The cargo space of a parcel robot is loaded from both sides. A wall along its middle keeps parcels from sliding across, and holds the inner edges of two shelves.

Heights are above the road, lengths from the middle of the space.

- Floor: top at 537. M5 threads lie under it at 0 and ±507, 12.5 mm to the right of the wall's middle. Its ends turn up to 555, with inner faces at ±707. A 2 mm hatch lies on it, from 28 mm to the right of the wall's middle.
- Roof tube: 25 mm square, centre at 1,159.5, against the wall's left face; M5 threads at 0 and ±500. Plates at 1,172 cover its ends.
- End frames: inner faces at ±712.
- Shelves: one on each side, with M5 holes at 855 high, at 0 and ±500. Each carries 250 N, half of it on this wall.
- As light as practical; dry indoors, knocked by parcels.
- 300 a year.

The wall carries little: half of two shelves, 250 N in all, over three screws. That is 83 N a screw, and on 0.8 mm sheet the pressure in the hole is 83 / (5 × 0.8) = 21 MPa. So I choose the sheet for handling and weight. 5052 aluminium at 0.8 mm makes a wall of 2 kg; at 1.5 it would be nearly 4.

Such a thin sheet would drum if it stood free over 630 mm. It doesn't: the floor holds its foot, the roof tube its top, and the shelves clamp it near the middle of its height.

It is laser-cut with one bend. The foot turns 24 mm to the right, over the threads under the floor, and stops 4 mm short of the hatch. The length is 1,408, which leaves 8 mm to each end frame and 3 mm to the floor's turned-up ends, so that it drops in from above without scraping. The top stops at 1,169, 3 mm under the cover plates. All nine holes are 7 mm, which gives an M5 screw 1 mm each way: a welded frame is easily 1 mm out, and the usual 5.5 mm would leave only 0.25. Washers of 15 mm go under the six screw heads at floor and roof tube; the shelves' edges cover the other three holes. The screws in the foot pass through the floor as well, so I ask its designer for 7 mm in the three holes over those threads.

The part in build123d (millimetres):

```python
"""Divider. Splits the cargo space lengthwise; z is measured from the road."""

from build123d import *

SCREW_HOLE = 7  # lets an M5 screw follow a welded frame by 1 each way; 15 mm washers under the heads at floor and roof tube
TUBE = 25
FRAME_Z = 510
FRAME_Y = 737
FRAME_TOP = 1172
CROSS_Y = 290
HOOP_Y = FRAME_Y - TUBE / 2
FLOOR_T = 2
DIVIDER_T = 0.8
FLANGE = 24
FLOOR_Z = FRAME_Z + TUBE
STRINGER_X = -TUBE / 2
SHELF_Z = 870
SPINE_SCREWS = (-500, 0, 500)
X = Vector(1, 0, 0)
Z = Vector(0, 0, 1)


def outline(points, radius=0):
    """A polygon; its corners take the radius, or their own third number."""
    turn = sum(a[0] * b[1] - a[1] * b[0] for a, b in zip(points, [*points[1:], points[0]]))
    with BuildSketch() as sketch:
        Polygon(*[p[:2] for p in (points if turn > 0 else points[::-1])], align=None)
        for x, y, *own in points:
            if r := (own or [radius])[0]:
                fillet(sketch.vertices().sort_by_distance((x, y, 0))[0], r)
    return sketch.face()


def bend_radius(t):
    return t if t < 2.5 else 1.5 * t


def folded(path, t, radius=None):
    """Section of a folded sheet: one face follows the path, the metal lies to its left."""
    ways = [(Vector(b) - Vector(a)).normalized() for a, b in zip(path, path[1:])]
    left = [Z.cross(way) for way in ways]
    other = [Vector(p) + (a + b) * t / (1 + a.dot(b)) for p, a, b in zip(path, [left[0], *left], [*left, left[-1]])]
    outer = [a.cross(b).Z > 0 for a, b in zip(ways, ways[1:])]
    near, far = ([0, *((radius or bend_radius(t)) + t * (out == side) for out in outer), 0] for side in (True, False))
    return outline([(*p, r) for p, r in zip(path, near)] + [(p.X, p.Y, r) for p, r in zip(other, far)][::-1])


def pull(face, plane, start, end, mode=Mode.ADD):
    """Extrudes a face, drawn on the plane, from start to end along its normal."""
    extrude(plane.offset(start) * face, amount=end - start, dir=plane.z_dir, mode=mode)


def drill(d, spots, way=Z, depth=20):
    """Holes from each spot along way. A tapped hole is drawn at its thread's diameter."""
    add([Solid.make_cylinder(d / 2, depth, Plane(Vector(spot), z_dir=way)) for spot in spots], mode=Mode.SUBTRACT)


STRINGER_Y = (CROSS_Y + HOOP_Y) / 2
BAY_Y = FRAME_Y - TUBE  # half the length between the end frames


def divider_screws():
    return [(STRINGER_X, k * STRINGER_Y) for k in (-1, 0, 1)]


SHELF_SCREW_Z = SHELF_Z - 15

low = FLOOR_Z + FLOOR_T
with BuildPart() as divider:
    pull(folded([(-FLANGE, low), (DIVIDER_T / 2, low), (DIVIDER_T / 2, FRAME_TOP - 3)], DIVIDER_T), Plane.XZ, 8 - BAY_Y, BAY_Y - 8)
    drill(SCREW_HOLE, [(x, y, low) for x, y in divider_screws()], Z, 3)
    drill(SCREW_HOLE, [(-1, y, z) for y in SPINE_SCREWS for z in (SHELF_SCREW_Z, FRAME_TOP - TUBE / 2)], X, 3)

result = divider.part
```
